On the palm of a soft glove, a 2 mm air line leaves the index finger's inflatable strip and bends away toward the little finger. It moves with every grasp and would wear through the stretch mesh below. Protect the mesh there.

- Datum: the hand's frame, X toward the fingers, Y toward the little finger. The line's stub stands at X 75.7, Y −59.6 and points to the wrist, turned 44° toward the little finger. The line then bends round to pass X 69.7, Y −45.7.
- The strip's sewn margin ends 1.8 mm beyond the stub's root, and a 0.5 mm cord runs round its end. Both must stay free.
- The surface is the curved palm, with a 1 mm nylon plate under the mesh all along this stretch of the line. Beyond the strip's margin, the plate's nearest needle hole is at X 74.5, Y −48, 5 mm from the line.
- Load: light rubbing, 10,000 grasps a year.
- Stay under 1 mm, so that the line is not lifted.
- 20 a year.

Rubbing calls for a tight weave in place of open mesh, so this is a patch of 0.5 mm woven nylon tape, sewn to the palm's mesh before the plate goes under it.

It lies under the line, from the strip to just past the bend. The patch is 10 mm wide and slants 67° toward the little finger, which is the straight way from the stub to X 69.7, Y −45.7. At 38°, close to the stub's own 44°, and ending toward the fingers at X 69.5, it would lie beside the line and leave some 14 mm of mesh under it bare. It starts 1 mm beyond the strip's sewn margin, so that the cord has 0.5 mm of room, and ends 2 mm past X 69.7, Y −45.7; on its centre line it is about 14 mm long. The two corners at the stub are rounded to 2 mm and the two at the far end to 3.5 mm, so that no point lifts under the moving line.

The patch covers the plate's needle hole at X 74.5, Y −48, and the plate's stitch there goes through the patch too. A row of the palm's own stitches, from X 71, Y −53.5 past X 69.5, Y −45.5 to X 66, Y −35.5, is sewn first. Up to the patch's far end it lies under the patch, out of the line's rub.

The palm curves gently here, so a flat laser-cut piece needs only to be curved before it is sewn on.

CAD program (FreeCAD, mm):

```python
"""Index root tape. Pale tape, which saves the mesh from the rub of the strip's line."""

import math

import FreeCAD as App
import Part
from FreeCAD import Vector

X, Y, Z = Vector(1, 0, 0), Vector(0, 1, 0), Vector(0, 0, 1)


def frame(origin, lean, pitch, roll):
    """X runs toward the fingertips, Z out of the palm side, Y toward the little finger."""
    upright = App.Rotation(Vector(0, 0, 1), Vector(-1, 0, 0), Vector(0, -1, 0), "XYZ")
    return App.Placement(Vector(*origin), App.Rotation(Y, -lean) * App.Rotation(X, pitch) * upright * App.Rotation(X, -roll))


HAND = frame((0, 12, 20), 15, -8, 20)
DIGIT = frame((40.5, -18, 141), 1, 3, 32)  # at the seam above the web, on the palm side
CLOTH = 0.5
FILM = 0.3
LAY = 0.05  # between layers that are sewn or bonded
PALM_ROWS = [(-36, -16, 45, -21, 21, 2.3, 0), (-12, -26, 39, -21, 21, 2.4, 0), (8, -44, 34, -20, 22, (3, 2.6), 0), (30, -64, 29, -18, 21, (3.6, 3), 0),
             (50, -77, 22, -17, 17, (3.8, 3.2), 0), (68, -85, 14, -16, 13, (3.8, 3.2), 0), (101, -87, 0, -14, 9, 3, 0)]
PALM_END = 16  # length of the dome
CORD = 0.5
ROOT_TAPE = (19, 10)  # length, before the strip's room is cut off it; width
ROOT_TAPE_SLANT = -67  # straight from the stub to the line's bend
ROOT_TAPE_CORNERS = (2, 3.5)  # at the stub and at the far end
RIB_PITCH = 6
RIB_WIDE = 11.5
END_RIB_THICK = 5.6
STRIP = (11, 30, 27)  # ribs, first rib, turn toward the palm
TURN_FROM = -1
TURN_RADIUS = 14
WELD, SEWING_MARGIN = 1.5, 1.8  # round an air chamber; outside the weld
STRIP_WIDE = RIB_WIDE + 2 * WELD
STRIP_END = END_RIB_THICK / 2 + WELD
STUB_D = 1.2
HIGH = 40  # of the outline's prism, well over the palm


def spline(points, start, end):
    """A cubic spline through points at parameters 0, 1, 2..., with these derivatives at its ends."""
    last = len(points) - 1
    slopes = [start] + [Vector()] * (last - 1) + [end]
    for _ in range(40):  # settles on equal curvature at both sides of each point
        for i in range(1, last):
            slopes[i] = ((points[i + 1] - points[i - 1]) * 3 - slopes[i - 1] - slopes[i + 1]) * 0.25
    poles = [points[0], points[0] + start * (1 / 3)]
    for i in range(1, last):
        poles.append(points[i] * 2 - points[i + 1] + slopes[i] * (2 / 3) + slopes[i + 1] * (1 / 3))
    poles += [points[last] - end * (1 / 3), points[last]]
    curve = Part.BSplineCurve()
    curve.buildFromPolesMultsKnots(poles, [4] + [1] * (last - 1) + [4], [float(k) for k in range(last + 1)], False, 3)
    return curve.toShape()


def section(x, y0, y1, z1, power, mid, slope):
    """The palm half's outline across X at x: y0 to y1 wide at height mid, up to z1. power: 2 an ellipse, 6 nearly square."""
    y, half, high = (y0 + y1) / 2, (y1 - y0) / 2, z1 - mid
    lean = min(slope * abs(high), 0.6 * half)
    fine = []
    for k in range(201):
        t = k * math.pi / 200
        rise = abs(math.sin(t)) ** (2 / power) if 0 < k < 200 else 0
        fine.append(Vector(x, y + (half - lean * rise) * math.copysign(abs(math.cos(t)) ** (2 / power), math.cos(t)), mid + high * rise))
    run = [0]
    for a, b in zip(fine, fine[1:]):
        run.append(run[-1] + (b - a).Length)
    points = [fine[0]]
    for k in range(1, 12):
        s = run[-1] * k / 12
        i = sum(u <= s for u in run) - 1
        points.append(fine[i] + (fine[i + 1] - fine[i]) * ((s - run[i]) / (run[i + 1] - run[i])))
    points.append(fine[-1])
    start, end = [Vector(0, -lean, way * high).normalize() * (run[-1] / 12) for way in (1, -1)]
    seam = Part.LineSegment(Vector(x, y0, mid), Vector(x, y1, mid)).toShape()
    return Part.Wire([spline(points, start, end), seam])


def domed(row, depth):
    """Rows that close an end over depth."""
    x, y0, y1, z0, z1, n, mid = row
    y = (y0 + y1) / 2
    return [(x - depth * (1 - math.sqrt(1 - f * f)), y + (y0 - y) * f, y + (y1 - y) * f, mid + (z0 - mid) * f, mid + (z1 - mid) * f, n, mid)
            for f in (1, 0.99, 0.97, 0.93, 0.87, 0.8, 0.7, 0.6, 0.5, 0.4, 0.3, 0.2, 0.12)]


def even(rows, count):
    """Rows at even steps, on curves that pass through the given ones and never overshoot them."""
    flat = [(*r[:5], *(r[5] if isinstance(r[5], tuple) else (r[5], r[5])), r[6]) for r in rows]
    steps = [math.hypot(b[0] - a[0], max(abs(v - u) for u, v in zip(a[1:5], b[1:5]))) for a, b in zip(flat, flat[1:])]
    rates = [[(v - u) / h for u, v in zip(a, b)] for a, b, h in zip(flat, flat[1:], steps)]
    slopes = [rates[0], *([2 * p * q / (p + q) if p * q > 0 else 0 for p, q in zip(a, b)] for a, b in zip(rates, rates[1:])), rates[-1]]
    out = []
    for i in range(count):
        s, k = i * sum(steps) / (count - 1), 0
        while k < len(steps) - 1 and s > steps[k]:
            s, k = s - steps[k], k + 1
        t, h = s / steps[k], steps[k]
        out.append([(1 + 2 * t) * (1 - t) ** 2 * a + t * (1 - t) ** 2 * h * p + t * t * (3 - 2 * t) * b + t * t * (t - 1) * h * q
                    for a, b, p, q in zip(flat[k], flat[k + 1], slopes[k], slopes[k + 1])])
    return out


def body(rows, depth=0.0, past=0.0):
    """The palm half of a solid along X through rows, depth under their surface (over it, if negative), closed by a dome.
    past: it runs so far beyond its open end and its side seam, to hollow another."""
    near = [(rows[max(k - 1, 0)], rows[min(k + 1, len(rows) - 1)]) for k in range(len(rows))]
    rows = [(r[0], *(r[i] + depth * math.hypot(1, (b[i] - a[i]) / (b[0] - a[0])) * (1 if i % 2 else -1) for i in range(1, 5)), *r[5:]) for r, (a, b) in zip(rows, near)]
    rows = rows[:-1] + domed((rows[-1][0] - depth, *rows[-1][1:]), PALM_END - depth)
    rows = even(rows, 24)
    a, b = rows[:2]
    rows[0] = [*(u + (u - v) * past / abs(a[0] - b[0]) for u, v in zip(a[:5], b[:5])), *a[5:]]
    wires = [section(x, y0, y1, z1, power, mid - past, 0.03) for x, y0, y1, z0, z1, power, back, mid in rows]
    return Part.makeLoft(wires, True, False, False, 8)


def on_strip(s):
    """The place on the strip's centre line at run s; the line turns toward the palm below the web."""
    run = max(TURN_FROM - s, 0)
    turn = min(run / TURN_RADIUS, math.radians(STRIP[2]))
    rest = run - turn * TURN_RADIUS
    x = max(s, TURN_FROM) - TURN_RADIUS * math.sin(turn) - rest * math.cos(turn)
    y = TURN_RADIUS * (1 - math.cos(turn)) + rest * math.sin(turn)
    return App.Placement(Vector(x, y, 0), App.Rotation(Z, -math.degrees(turn)))


def uprights(prism):
    """The edges along Z, from low to high Y."""
    return sorted([e for e in prism.Edges if e.Length > HIGH - 1], key=lambda e: e.CenterOfMass.y)


count, first, _ = STRIP
last_rib = first - (count - 1) * RIB_PITCH
finger = HAND.inverse() * DIGIT

# The middle of the stub's collar
root = (finger * on_strip(last_rib - STRIP_END)).multVec(Vector(0, 0, LAY + FILM + STUB_D / 2))
long, wide = ROOT_TAPE
outline = Part.makeBox(long, wide, HIGH, Vector(2 - long, -wide / 2, 0))
outline.rotate(Vector(0, 0, 0), Z, ROOT_TAPE_SLANT)
outline.translate(Vector(root.x, root.y, 0))

# The strip's room: its sewn margin, the cord round its end, and as much again to keep the cord free
strip = finger * on_strip(last_rib)
free, half = STRIP_END + SEWING_MARGIN + 2 * CORD, STRIP_WIDE / 2 + SEWING_MARGIN
corners = [strip.multVec(Vector(x, y, 0)) for x, y in ((-free, -half), (free, -half), (free, half), (-free, half))]
room = [Vector(at.x, at.y, 0) for at in corners]
outline = outline.cut(Part.Face(Part.makePolygon(room + room[:1])).extrude(Vector(0, 0, HIGH)))
outline = outline.makeFillet(ROOT_TAPE_CORNERS[0], uprights(outline)[:2])
outline = outline.makeFillet(ROOT_TAPE_CORNERS[1], uprights(outline)[-2:])

# Cloth that lies on the surface of the palm, within the outline
tape = outline.common(body(PALM_ROWS, -LAY - CLOTH)).cut(body(PALM_ROWS, -LAY, 0.2))

result = max(tape.Solids, key=lambda s: s.Volume)
Part.show(result)
```
